Inside a hollow rubber ring in a prosthetic foot we need a second spring, one that is mild in walking and stiffens steeply in a hard landing, before metal meets metal.

The ring's two inner flanges are 24.4 mm apart at rest and close by 15 mm. Beside each flange the ring's wall is 36.4 mm across, but only for 2.4 mm of height. From there the ring's neck, 2.4 mm thick, lies on the 30° cone of its metal seat and slopes outward and toward the middle, to 44 mm across at 4.6 mm from the flange; your part's shoulders must clear it at rest. Halfway up, the hollow widens to about 51 mm. Metal hubs of 25 mm stand in the middle at both ends and should guide your part. The only way in is the flanges' 28 mm opening. Your part must also hold the flanges on their seats at all times.

Ring and core together should give no more than 5 mm at 1,530 N and reach about 4,200 N at 13 mm. They work once a second, for two million steps. Yearly quantity: 2,000.

A solid rubber core that fills this space can't shorten from 24 to 9 mm, because rubber keeps its volume. Microcellular polyurethane can: it is soft while its cells are open and stiffens as they shut. It can also be folded to pass the 28 mm opening.

I choose 0.45 g/cm³. With the solid at about 1.2, the cells are shut at roughly 38% of the free length. The core is 27.4 mm long, so that is about 10.4 mm, which it reaches at 14 mm of travel, just ahead of the metal stop.

It is 3 mm longer than the space at rest, and that squeeze keeps the flanges seated. The ends are about 36 mm across, to fit inside the ring's wall; the middle is 41 mm, so the core bulges outward into the hollow. The bore is 25.2 mm at its narrowest, a loose guide on the hubs.

It is foamed in a shut mould, where the weight of the charge sets the density and so the rate.

The part in FreeCAD (millimetres):

```python
"""Ring core. A bump spring of microcellular polyurethane, as on a car's strut; folded, it goes into the ring and springs open under both flanges.
It stiffens as its cells shut, and takes the blows that would fold the ring alone."""

import math
import FreeCAD as App
import Part
from FreeCAD import Vector

RING_GAP = 19
LEAD = 0.5
NECK_T = 2.4
BEAD_T = 1.8
BEAD_R = 0.6
RING_SQUEEZE, CORE_SQUEEZE = 0.4, 1.5  # at each end: about 460 N of preload
HUB_D = 25
GROOVE_D = 40
GROOVE_DEPTH = 4.5
MOUTH_D = 47
MOUTH_ANGLE = 30
CORE_D, CORE_PLAY, CORE_R, CORE_DRAFT = 41, 0.1, 3, 1  # wider than its ends, so that it folds outward


def tan(degrees):
    return math.tan(math.radians(degrees))


def face_line(corners):
    """A line of straights and tangent arcs through corners (x, z, radius)."""
    points, edges = [Vector(x, 0, z) for x, z, _ in corners], []
    here = points[0]
    for before, corner, after, (*_, radius) in zip(points, points[1:], points[2:], corners[1:]):
        come, go = (corner - before).normalize(), (after - corner).normalize()
        half = come.getAngle(go) / 2
        reach = radius * math.tan(half)
        start, end = corner - come * reach, corner + go * reach
        edges.append(Part.LineSegment(here, start).toShape())
        if radius:
            middle = corner + (go - come).normalize() * (radius / math.cos(half) - radius)
            edges.append(Part.Arc(start, middle, end).toShape())
        here = end
    edges.append(Part.LineSegment(here, points[-1]).toShape())
    return Part.Wire(edges)


def on_cone(radius):
    """How deep the seat's cone lies behind the rim at this radius."""
    return (MOUTH_D / 2 - radius) * tan(MOUTH_ANGLE)


def mirrored(corners):
    """Corners (radius, z, fillet) on the other side of the middle plane, in the opposite order."""
    return [(r, -z, radius) for r, z, radius in corners[::-1]]


def under_neck(radius):
    """The height of the neck's inner face over the ring's middle plane."""
    return RING_GAP / 2 + RING_SQUEEZE + on_cone(radius) - NECK_T / math.cos(math.radians(MOUTH_ANGLE))


def core_outline():
    """The core's upper half, from the bore over its end to the flank: corners (radius, z, fillet)."""
    bore, wall, flank = HUB_D / 2 + CORE_PLAY, GROOVE_D / 2 - BEAD_T - CORE_PLAY, CORE_D / 2
    end, rise = RING_GAP / 2 + GROOVE_DEPTH - BEAD_T + CORE_SQUEEZE, CORE_SQUEEZE - RING_SQUEEZE - LEAD
    lean = lambda z: z * tan(CORE_DRAFT)
    return [(bore, 0, 0), (bore + lean(end), end, BEAD_R), (wall - lean(GROOVE_DEPTH), end, BEAD_R),
            (wall, under_neck(wall) + rise, 0), (flank - lean(RING_GAP / 2), under_neck(flank) + rise, CORE_R), (flank, 0, 0)]


profile = Part.Face(face_line([*core_outline(), *mirrored(core_outline())[1:]]))
core = profile.revolve(Vector(0, 0, 0), Vector(0, 0, 1), 360)

result = core
Part.show(result)
```
